Four of these hold a mirror disc and its card backing in the recess of a round brass door, 6,000 a year in all. Measured from the door's centre, the recess ends at 101 mm radius, and each piece is fixed by an M3 button-head screw in an 8 mm boss at 106 mm; the boss top, the recess's edge and the back of the card are level. A squeezed sponge in front of the glass pushes each piece back with about 30 N, the wall is 4.5 mm behind the boss tops, and a fixed frame begins at 119 mm radius.

A flat tab is enough, because boss, recess edge and card are level. It is pierced and blanked in one stroke from 1 mm brass C260 strip, then tumbled to take off the burrs.

The tab is 8 mm wide, like its boss, with round ends that have no corners to catch the card. Its tongue reaches 12 mm inward from the screw, to 94 mm radius, so it covers 7 mm of the card. The 30 N, taken at the middle of that overlap, 8.5 mm from the screw's axis, pushes the tab away from the recess's edge, so only the screw's 5.7 mm head holds it. Bending at the head's rim is 30 × (8.5 − 2.85) / (8 × 1² / 6) = 127 MPa, which hard brass strip carries easily.

The 3.4 mm hole clears the M3 screw and leaves 2.3 mm of metal on each side. Tab and a low button head together stay within the 4.5 mm to the wall.

CAD program (CadQuery, mm):

```python
"""Retainer. Origin in the screw hole, tongue along -X."""

import cadquery as cq

TAB_W, TAB_REACH, TAB_T, TAB_HOLE_D = 8, 8, 1, 3.4

tab = (
    cq.Workplane("XY")
    .moveTo(-TAB_REACH / 2, 0)
    .slot2D(TAB_REACH + TAB_W, TAB_W)
    .moveTo(0, 0)
    .circle(TAB_HOLE_D / 2)
    .extrude(TAB_T)
)

result = tab
```
